- Job: the floor plate of a bead maze. It closes the wires' feet in from below, against a clamp board above.
- Datum: centre of the clamp board's underside, x along that board, z up.
- Four wire feet, 4.5 mm thick, lie flat against the clamp board (axis z = −2.25). Each is an arc of radius 24 about (±72.1, ±29.7), from (±50.9, ±18.4) to (±88.4, ±12.1), then straight to (±95.0, ±18.3). From the arc's start the wire rises on a 24 mm radius towards (±39.6, ±39.6).
- Two upright wire ends at (±100, 0) reach z = −8.5. Each carries a 12 mm ring down to z = −1.2.
- Four M5 × 16 countersunk screws at (±70, ±16), heads 11.2 mm, tips at z = +8. Each may pull 1,600 N.
- The toy is 332 mm high and must stand on a 15° slope. The board fits a 260 mm circle.
- Indoors, wiped damp. 100,000 a year.

The plate must press four feet upwards and keep a tall toy standing. It is 12 mm lacquered beech, routed from both faces.

Its top lies 0.5 mm below the clamp board, so the screws squeeze only the feet. The grooves are 4 mm deep and 6 mm wide, with a round floor that centres the wire. They run on 12 mm past each arc, because the rising wire is still below the board's top there.

The upright ends get 4.8 mm holes, 9 mm deep, which leave 3 mm of wood. A 14 mm recess clears each ring.

The screw heads sit 4.5 mm inside the underside. At 1,600 N they press 1,600 / 75 mm² = 21 MPa, so the beech will bed in slightly. The heads centre themselves in their cones, so the wood can move only as far as they bed in and the screws tilt in their 5.5 mm holes.

Four lobes span 228 mm. The tipping line is 92.5 mm out, enough for a centre of mass up to 345 mm high at 15°.

CAD program (CadQuery, mm):

```python
"""Base board. z = 0 is its underside, 12.5 mm below the brief's datum. It is built along the brief's x; the last line turns it by -45 degrees about z."""

from math import cos, radians, sin, sqrt
import cadquery as cq

BOARD_T, BOARD_EDGE_R = 12, 1
BASE_SPAN, LOBE_R, BAY_R = 228, 44, 48
GRAIN = 45  # the base board's grain runs between its lobes
NIP = 0.5  # the feet stand this proud of the base board, so that the screws' whole force goes through them
CLAMP_Z = BOARD_T + NIP
WIRE_D = 4.5
CROWN_LEG, CROWN_TURN = 56, 45
LOOP_LEG = 100
FOOT_R = 24  # of heel and hook, wide enough to thread the sliders onto the finished wire
HEEL_TURN = 107
HOOK, TOE_L = 105, 9
FOOT_Z = CLAMP_Z - WIRE_D / 2
GROOVE_W = 6
GROOVE_LEAD = 12
SEAT_D = 4.8
SEAT_DEPTH = 9
RECESS_D = 14
RECESS_DEPTH = 1.5
SCREW_X, SCREW_Y = 70, 16
SCREW_HOLE = 5.5
SCREW_HEAD = 11.2
SCREW_SUNK = 4.5
SINK_D = 12
SINK_DEPTH = SCREW_SUNK - (SINK_D - SCREW_HEAD) / 2


def clover():
    """An outline of four round lobes with a tangent bay between each two."""
    hub = BASE_SPAN / 2 - LOBE_R
    bay = (hub + sqrt(2 * (LOBE_R + BAY_R) ** 2 - hub**2)) / 2
    x = hub + (bay - hub) * LOBE_R / (LOBE_R + BAY_R)
    y = bay * LOBE_R / (LOBE_R + BAY_R)
    tip = BASE_SPAN / 2
    dip = bay - BAY_R / sqrt(2)
    return (
        cq.Workplane("XY")
        .moveTo(x, -y)
        .threePointArc((tip, 0), (x, y))
        .threePointArc((dip, dip), (y, x))
        .threePointArc((0, tip), (-y, x))
        .threePointArc((-dip, dip), (-x, y))
        .threePointArc((-tip, 0), (-x, -y))
        .threePointArc((-dip, -dip), (-y, -x))
        .threePointArc((0, -tip), (y, -x))
        .threePointArc((dip, -dip), (x, -y))
        .close()
    )


def groove(hand):
    """Cutters for the round-floored groove under a crown's first foot: its run and its two round ends."""
    z = FOOT_Z + (GROOVE_W - WIRE_D) / 2
    plane = cq.Workplane("XY", origin=(0, 0, z))

    def on_hook(angle):
        a = radians(angle)
        return FOOT_R * (1 + sin(a)), -hand * FOOT_R * (1 - cos(a))

    lead = (FOOT_R - GROOVE_LEAD, 0)
    hook_end = on_hook(HOOK)
    toe = (
        hook_end[0] + TOE_L * cos(radians(HOOK)),
        hook_end[1] - hand * TOE_L * sin(radians(HOOK)),
    )
    path = (
        plane.moveTo(*lead)
        .lineTo(FOOT_R, 0)
        .threePointArc(on_hook(HOOK / 2), hook_end)
        .lineTo(*toe)
    )
    run = (
        cq.Workplane("YZ", origin=(lead[0], 0, z))
        .center(0, GROOVE_W / 2)
        .slot2D(2 * GROOVE_W, GROOVE_W, 90)
        .sweep(path)
    )
    floors = plane.pushPoints([lead, toe]).sphere(GROOVE_W / 2)
    walls = plane.pushPoints([lead, toe]).cylinder(GROOVE_W, GROOVE_W / 2, centered=(True, True, False))
    return [
        tool.rotate((0, 0, 0), (0, 0, 1), hand * HEEL_TURN).translate((CROWN_LEG, 0, 0))
        for tool in (run, floors, walls)
    ]


LIGHT_AT = 180 + CROWN_TURN
DARK_AT = -CROWN_TURN
HANDS, SIDES = (-1, 1), (0, 180)

board = clover().extrude(BOARD_T).faces("|Z").edges().fillet(BOARD_EDGE_R)

for hand, at in zip(HANDS, (LIGHT_AT, DARK_AT)):
    tools = groove(hand)
    for side in SIDES:
        for tool in tools:
            board = board.cut(tool.rotate((0, 0, 0), (0, 0, 1), at + side))

board = (
    board.faces(">Z")
    .workplane(origin=(0, 0, BOARD_T))
    .pushPoints([(LOOP_LEG, 0), (-LOOP_LEG, 0)])
    .cboreHole(SEAT_D, RECESS_D, RECESS_DEPTH, SEAT_DEPTH)
)

board = (
    board.faces("<Z")
    .workplane(origin=(0, 0, 0))
    .rarray(2 * SCREW_X, 2 * SCREW_Y, 2, 2)
    .hole(SINK_D, SINK_DEPTH)
    .faces("<Z")
    .workplane(offset=-SINK_DEPTH, origin=(0, 0, 0))
    .rarray(2 * SCREW_X, 2 * SCREW_Y, 2, 2)
    .cskHole(SCREW_HOLE, SINK_D, 90)
)

result = board.rotate((0, 0, 0), (0, 0, 1), -GRAIN)
```
